A robot's lift runs behind this 674 mm tall cover, which also carries the cable chain on its front. With x from the column's centre, y backward from the rail seats and z from the foot, it is held only at its two ends, by M4 screws along z at x ±39, y -68. Two moving arms pass it on either side between x 65.5 and 71.5 over the lift's whole travel, and moving parts behind it come forward to y -54. A shelf that joins the arms passes round the cover's front with them; its edge runs from x ±66, y -69.5 to x ±35, y -79.5. The chain's tray lies against y -76 and takes M3 screws at x ±24.5, z 23.5 and 656; the chain itself takes M4 at x -14, z 37 and x 14, z 49. Its cables pass through a 48 by 52 mm grommet centred at z 102. Loads are the chain's drag and a hand's push. Build rate: 150 a year.

Held only at top and bottom, the cover has to be stiff over 674 mm, and its section is the same all the way. That makes it an extrusion in 6063, sawn to length and black anodised.

The section is a shallow channel 21 mm deep, from y -76 to -55; the turned-back sides give it its bending stiffness. They are 2.5 mm thick and end at x ±64.5, 1 mm clear of the moving arms, and their rear edges stay 1 mm clear of the parts behind. Between them and the front wall the section slopes back, nearly 3 mm clear of the moving shelf, which would strike a square corner.

The front wall is 4 mm thick, so the tray's M3 and the chain's M4 screws find their thread in it without nuts. Two solid ports, 10 mm wide, run the full length behind it, and their ends are tapped M4. Milling adds only the cable window, with 6 mm corners, and the holes.

The model, in build123d:

```python
"""Front cover."""

import math
from dataclasses import dataclass
from functools import cache
from build123d import *

CUT = Mode.SUBTRACT
UP = (0, 0, 1)
DOWN = (0, 0, -1)
RIGHT = (1, 0, 0)
FRONT = (0, -1, 0)
BACK = (0, 1, 0)
SIDES = (-1, 1)
DECK_T = 14
COLUMN_H = 674
POST_FRONT = -55
FASCIA_X, FASCIA_Y, FASCIA_T, FASCIA_PORTS = 64.5, -76, 4, [(s * 39, -68) for s in SIDES]
TRAY_T = 1.2
TRAY_HOLE_X = 24.5
TRAY_HOLE_Z = (13.5, 666)
TRAY_SCREW_IN = 10
WINDOW_Z = 102
WINDOW_W = 48
WINDOW_H = 52
TIE_T = 3
CHAIN_SOLE = 5
METRIC = {2: (0.4, 2.4, 4.4, 3.8, 1.5), 2.5: (0.45, 2.9, 5, 4.5, 2), 3: (0.5, 3.4, 6.5, 5.5, 2.5), 4: (0.7, 4.5, 8, 7, 3), 5: (0.8, 5.5, 10, 8.5, 4), 6: (1, 6.6, 11, 10, 5), 8: (1.25, 9, 15, 13, 6)}
CAP, BUTTON, SUNK, GRUB, HEX = "ISO4762", "ISO7380", "ISO10642", "ISO4026", "ISO4017"
HEXAGONS = {4: (7, 2.8, 2), 5: (8, 3.5, 2.5)}  # across flats, a bolt's head, a thin nut


def facing(points, way):
    return [Plane(origin=p, z_dir=way).location for p in points]


def rounds(points, way, d, length, mode=Mode.ADD):
    """Cylinders that start at the points and run that way."""
    with Locations(*facing(points, way)):
        Cylinder(d / 2, length, align=(Align.CENTER, Align.CENTER, Align.MIN), mode=mode)


def holes(points, way, d, depth):
    rounds(points, way, d, depth, CUT)


def cones(points, way, d0, d1, length, mode=CUT):
    with Locations(*facing(points, way)):
        Cone(d0 / 2, d1 / 2, length, align=(Align.CENTER, Align.CENTER, Align.MIN), mode=mode)


def outline(corners):
    """A face through corners (x, y) or (x, y, radius)."""
    points, ends, edges = [Vector(c[0], c[1]) for c in corners], [], []
    for k, p in enumerate(points):
        r = corners[k][2] if len(corners[k]) > 2 else 0
        a, b = (points[k - 1] - p).normalized(), (points[(k + 1) % len(points)] - p).normalized()
        half = math.acos(max(-1, min(1, a.dot(b)))) / 2
        ends.append((p + a * (r / math.tan(half)), p + (a + b).normalized() * (r / math.sin(half) - r), p + b * (r / math.tan(half))) if r else (p,))
    for last, this in zip(ends[-1:] + ends, ends):
        if (this[0] - last[-1]).length > 1e-6:
            edges.append(Edge.make_line(last[-1], this[0]))
        if len(this) == 3:
            edges.append(Edge.make_three_point_arc(*this))
    return Face(Wire(edges))


def both(half):
    """The corners of a right half, and their mirror images."""
    return [*half, *((-c[0], *c[1:]) for c in reversed(half))]


def oblong(x0, x1, y0, y1, r=0):
    return [(x0, y0, r), (x1, y0, r), (x1, y1, r), (x0, y1, r)]


def prism(corners, axis, start, end, mode=Mode.ADD):
    """An outline in (x, y), (y, z) or (x, z), drawn out along z, x or y."""
    plane, way = {"z": (Plane.XY, UP), "x": (Plane.YZ, RIGHT), "y": (Plane.XZ, BACK)}[axis]
    extrude(Pos(Vector(way) * min(start, end)) * (plane * outline(corners)), abs(end - start), dir=way, mode=mode)


def spin(corners, mode=Mode.ADD):
    """An outline in (radius, z), revolved about z."""
    revolve(Plane.XZ * outline(corners), Axis.Z, mode=mode)


def ring(count, pcd, z, start=0, x=0, y=0):
    return [(x + pcd / 2 * math.cos(a), y + pcd / 2 * math.sin(a), z) for a in (math.radians(start + 360 * k / count) for k in range(count))]


@dataclass(frozen=True)
class Screws:
    """One pattern of screws. Its points lie on the joint face, the heads lie that way from it, and grip is the clamped length."""
    standard: str
    d: float
    length: float
    grip: float
    way: tuple
    points: list

    @property
    def article(self):
        return f"{self.standard} M{self.d}x{self.length}"

    @property
    def inward(self):
        return tuple(-v for v in self.way)

    @property
    def depth(self):
        return math.ceil(2 * (self.length - self.grip + 1.5 * METRIC[self.d][0])) / 2

    def at(self, height, frame=Pos()):
        return [tuple((frame * Pos(Vector(p) + Vector(self.way) * height)).position) for p in self.points]

    def tap(self, through=None, frame=Pos()):
        pitch = METRIC[self.d][0]
        holes(self.at(0, frame), self.inward, self.d, through or self.depth)
        if not through:
            holes(self.at(0, frame), self.inward, self.d - pitch, self.depth + 2 * pitch)

    def clear(self, sunk=0, frame=Pos()):
        hole, counterbore = METRIC[self.d][1:3]
        holes(self.at(0, frame), self.way, hole, self.grip)
        if self.standard == SUNK:
            cones(self.at(self.grip, frame), self.inward, 2.24 * self.d, hole, (2.24 * self.d - hole) / 2)
        if sunk:
            holes(self.at(self.grip, frame), self.way, counterbore, sunk)

    def threads(self, depth=None, frame=Pos()):
        return [thread(False, self.d, METRIC[self.d][0], a, b) for a, b in zip(self.at(0, frame), self.at(-(depth or self.depth), frame))]

    def copies(self, frame=Pos()):
        return [frame * place * make_screw(self.standard, self.d, self.length) for place in facing(self.at(self.grip), self.way)]


def thread(male, d, pitch, start, end):
    return {"male": male, "d": d, "pitch": pitch, "from": list(start), "to": list(end)}


FASCIA_SCREWS = Screws(CAP, 4, 25, DECK_T - 2, DOWN, [(x, y, 0) for x, y in FASCIA_PORTS])
TIE_SCREWS = Screws(CAP, 4, 12, TIE_T, UP, [(x, y, COLUMN_H) for x, y in FASCIA_PORTS])
TRAY_SCREWS = Screws(BUTTON, 3, 5, TRAY_T, FRONT, [(s * TRAY_HOLE_X, FASCIA_Y, z - t * TRAY_SCREW_IN) for s in SIDES for t, z in zip(SIDES, TRAY_HOLE_Z)])
CHAIN_SCREWS = Screws(BUTTON, 4, 12, TRAY_T + CHAIN_SOLE, FRONT, [(-14, FASCIA_Y, 37), (14, FASCIA_Y, 49)])


def fascia_section():
    port_x, port_y = FASCIA_PORTS[1]
    return both([(36, FASCIA_Y, 20), (FASCIA_X, -67, 9), (FASCIA_X, POST_FRONT, 1), (FASCIA_X - 2.5, POST_FRONT, 1), (FASCIA_X - 2.5, -65.2, 6.5), (port_x + 5, -70.8, 1),
                 (port_x + 5, port_y + 5, 4), (port_x - 5, port_y + 5, 4), (port_x - 5, FASCIA_Y + FASCIA_T, 1.5)])


def harness_window():
    return oblong(-WINDOW_W / 2, WINDOW_W / 2, WINDOW_Z - WINDOW_H / 2, WINDOW_Z + WINDOW_H / 2, 6)


def hexagon(flats):
    return [p[:2] for p in ring(6, flats / math.cos(math.pi / 6), 0)]


@cache
def make_screw(standard, d, length):
    head, key = METRIC[d][3:]
    r, tip = d / 2, 0.12 * d
    crown, top = {CAP: ([(r, 0), (head / 2, 0), (head / 2, 0.9 * d), (0.45 * head, d)], d),
                  BUTTON: ([(r, 0), (0.95 * d, 0), (0.95 * d, 0.08 * d), (0.86 * d, 0.22 * d), (0.66 * d, 0.42 * d), (0.42 * d, 0.55 * d)], 0.55 * d),
                  SUNK: ([(r, -0.62 * d), (1.12 * d, 0)], 0), GRUB: ([(r, 0)], 0), HEX: ([(r, 0)], 0)}[standard]
    with BuildPart() as screw:
        spin([(0, -length), (r - tip, -length), (r, tip - length), *crown, (0, top)])
        if standard == HEX:
            prism(hexagon(HEXAGONS[d][0]), "z", 0, HEXAGONS[d][1])
        else:
            prism(hexagon(key if standard == CAP else 0.6 * d if standard != GRUB else r), "z", top - 0.45 * d, top, CUT)
    return screw.part


with BuildPart() as cover:
    prism(fascia_section(), "z", 0, COLUMN_H)
    prism(harness_window(), "y", FASCIA_Y, FASCIA_Y + FASCIA_T, CUT)
    FASCIA_SCREWS.tap()
    TIE_SCREWS.tap()
    TRAY_SCREWS.tap(through=FASCIA_T)
    CHAIN_SCREWS.tap(through=FASCIA_T)

result = cover.part
```
